One soft part forms all ten keys of a small infrared remote. Datum: the remote's centre line, y toward the lamp, z = 0 on the circuit board.

- Front plate: from z = 1.2 to 3.0 mm. Openings: 18 x 8.6 at (0,57.2); 12.6 x 8.6 at (±8.8,43) and (±8.8,−7.4), corners 3.6; 31 x 31 at (0,19.6), corners 9.2. Their rear edges are bevelled 1.1.
- The square opening holds five keys: a middle one and four directions.
- Board contacts lie under each small opening's centre, at (0,19.6), and 11.5 from there in four directions.
- Each is bridged by a bought conductive pill, 4 x 0.5.
- Posts of 2.3 at (0,49) and (0,−7.4), and solder tags at (±5.4,−0.2), need room in the part: the posts stand 0.8 above the board, and the tags end flush with its top, under their solder.
- Keys must click back, be felt without looking, and keep out wet fingers' water.
- 60,000 a year.

Ten keys that spring back and keep water out call for one sheet of pressed silicone. The mat is 1.2 mm thick, just filling the space between board and front plate, and four blind pockets in its underside fit over the posts and tags. Holes right through would let water down to the board: the one at (0,−7.4) would lie only 0.15 mm from the bevels of the openings beside it. The pockets are 0.9 mm deep, which clears the 0.8 mm posts and leaves a closed skin of 0.3 mm.

Each key stands on a sloping web 0.55 mm thick that collapses under the finger and snaps back. The bevels behind the openings give these webs room. The keys clear their openings by 0.2 mm and stand 1.2 mm proud, so a finger finds them.

Under each key a small boss has a pocket for its pill, which is bonded in and hangs 0.8 mm above the contacts. That is the stroke.

The air under the keys needs a way out. Shut in, a full stroke of a 12.2 x 8.2 key would squeeze about 185 mm³ of it to 100, which pushes back with some 8 N if none leaks, and air that did leak would leave suction that holds the key down. So grooves 1.5 mm wide and 0.3 mm deep in the underside link the six hollows, passing beside the posts, which would plug them. In a stroke of a tenth of a second, the key's 85 mm³ flow through that section of 0.45 mm² at about 2 m/s, which takes less than 100 Pa, or some 0.01 N on the key. One groove leads out at the middle of the sheet's lower end, 2.9 mm from the nearest bevel; straight below a key it would be only 0.7 mm from one, and nearer the water.

The square opening needs two independent actions. The middle key has a web of its own, inside a ring that carries the four directions. Four pips between the directions, about 0.5 mm high, let the ring rock toward one contact at a time.

The model, in build123d:

```python
"""Remote keypad."""

from functools import cache
from math import radians, sqrt, tan
from build123d import *

DRAFT = 1
THIN = 1.8  # covers and housings
SMALL_CLEAR = 2.5
KEYS = [(0, 57.2, 17.6, 8.2, 3.4), *[(x, y, 12.2, 8.2, 3.4) for y in (43, -7.4) for x in (-8.8, 8.8)]]  # x, y, width, height, corner
ROCKER_Y, ROCKER_W, ROCKER_CORNER, OK_W, OK_CORNER, OK_GAP = 19.6, 30.6, 9, 14.2, 4.5, 1
ARROW_R = 11.5
KEY_PROUD, MAT_T, KEY_WEB, WEB_SPAN = 1.2, 1.2, 0.55, 1.1
KEY_STROKE, PILL_D, PILL_T = 0.8, 4, 0.5
MAT_Y, MAT_W, MAT_L = 25, 34.4, 77
MAT_SKIN, MAT_VENT_W, MAT_VENT_H, MAT_VENT_Y = 0.3, 1.5, 0.3, -10.5  # skin over posts and tags; grooves for the keys' air
REMOTE_POSTS = [(0, 49), (0, -7.4)]
CELL_X = 5.4
BAY_Y = -24.5
BAY_L = 49
CONTACT_T = 0.4
TAGS = [(x, BAY_Y + BAY_L / 2 - CONTACT_T / 2) for x in (CELL_X, -CELL_X)]


def rounded(width, height, corner=0, at=(0, 0)):
    with BuildSketch() as face:
        with Locations(at):
            RectangleRounded(width, height, corner) if corner else Rectangle(width, height)
    return face.sketch


def drafted(outline, root, tip, angle=DRAFT):
    """A prism that has the outline at height root and narrows toward height tip."""
    with BuildPart() as prism:
        extrude(outline, abs(tip - root), dir=(0, 0, 1), taper=angle)
    return Pos(Z=root) * (prism.part if tip > root else prism.part.mirror(Plane.XY))


def lean(height, angle=DRAFT):
    return abs(height) * tan(radians(angle))


def post(d, root, tip, mode=Mode.ADD, angle=DRAFT):
    """A boss, or a cored hole, of diameter d at its tip."""
    wide = d / 2 + lean(tip - root, angle)
    with Locations((0, 0, (root + tip) / 2)):
        Cone(*((wide, d / 2) if tip > root else (d / 2, wide)), abs(tip - root), mode=mode)


def rod(d, start, end, mode=Mode.ADD):
    with Locations((0, 0, (start + end) / 2)):
        Cylinder(d / 2, abs(end - start), mode=mode)


def bore(d, mouth, end, lead_in=0):
    """A straight hole, with a chamfer at its mouth."""
    rod(d, mouth, end, Mode.SUBTRACT)
    if lead_in:
        post(d, mouth, mouth + (lead_in if end > mouth else -lead_in), Mode.SUBTRACT, 45)


def key_outlines(grow=0):
    keys = [*KEYS, (0, ROCKER_Y, ROCKER_W, ROCKER_W, ROCKER_CORNER)]
    return [rounded(w + 2 * grow, h + 2 * grow, corner + grow, (x, y)) for x, y, w, h, corner in keys]


KEY_CONTACTS = [*[key[:2] for key in KEYS], *[(x, ROCKER_Y + y) for x, y in ((0, 0), (ARROW_R, 0), (-ARROW_R, 0), (0, ARROW_R), (0, -ARROW_R))]]


def bevelled(outline, low, high, bevel):
    with BuildPart() as prism:
        extrude(Pos(Z=low) * outline, high - low)
        chamfer(prism.edges().group_by(Axis.Z)[-1], bevel)
    return prism.part


@cache
def make_remote_keypad():
    """Its underside is z = 0; each key stands on a conical web that collapses, with a carbon pill under it."""
    top, neck, room = MAT_T + THIN + KEY_PROUD, MAT_T + WEB_SPAN, WEB_SPAN - 0.3
    under, web = neck - 0.3, KEY_WEB * sqrt(2)
    skirt = neck - web - OK_GAP
    ok = lambda grow: rounded(OK_W + 2 * grow, OK_W + 2 * grow, OK_CORNER + grow, (0, ROCKER_Y))
    with BuildPart() as keypad:
        extrude(rounded(MAT_W, MAT_L, 6, (0, MAT_Y)), MAT_T)
        for key, foot, hollow in zip(key_outlines(), key_outlines(WEB_SPAN), key_outlines(room)):
            add([bevelled(foot, 0, neck, WEB_SPAN), drafted(key, neck, top)])
            add(bevelled(hollow, 0, under, under - neck + web + room), mode=Mode.SUBTRACT)
        # the middle key has a web of its own inside the ring, and the ring rocks on four pips
        extrude(Pos(Z=top) * ok(OK_GAP), neck - OK_GAP - top, mode=Mode.SUBTRACT)
        extrude(Pos(Z=skirt) * (ok(OK_GAP + 1.2) - ok(OK_GAP)), neck - skirt)
        add(bevelled(ok(OK_GAP), skirt, neck, OK_GAP))
        extrude(Pos(Z=neck) * ok(0), top - neck)
        add(bevelled(ok(OK_GAP), 0, under, under - skirt), mode=Mode.SUBTRACT)
        with Locations((0, ROCKER_Y)), PolarLocations((OK_W / 2 - OK_CORNER) * sqrt(2) + OK_CORNER + OK_GAP + 0.6, 4, 45):
            rod(1.1, 0, skirt)
        fillet(keypad.edges().group_by(Axis.Z)[-1], 0.4)
        with Locations(*KEY_CONTACTS):
            rod(PILL_D + 1.3, KEY_STROKE + 0.2, neck)
            bore(PILL_D + 0.1, KEY_STROKE, KEY_STROKE + PILL_T)
        with Locations(*REMOTE_POSTS, *TAGS):  # blind, so that no water reaches the board
            bore(SMALL_CLEAR, 0, MAT_T - MAT_SKIN)
        # vent grooves: along both columns of keys, across below the lower post, and out at the sheet's lower end
        (column, low), high, end = KEYS[-1][:2], KEYS[0][1], MAT_Y - MAT_L / 2
        for width, length, at in (
            (MAT_VENT_W, high - low, (column, (high + low) / 2)),
            (MAT_VENT_W, high - low, (-column, (high + low) / 2)),
            (2 * column, MAT_VENT_W, (0, MAT_VENT_Y)),
            (MAT_VENT_W, MAT_VENT_Y - end, (0, (MAT_VENT_Y + end) / 2)),
        ):
            extrude(rounded(width, length, at=at), MAT_VENT_H, mode=Mode.SUBTRACT)
    return keypad.part


result = make_remote_keypad()
```
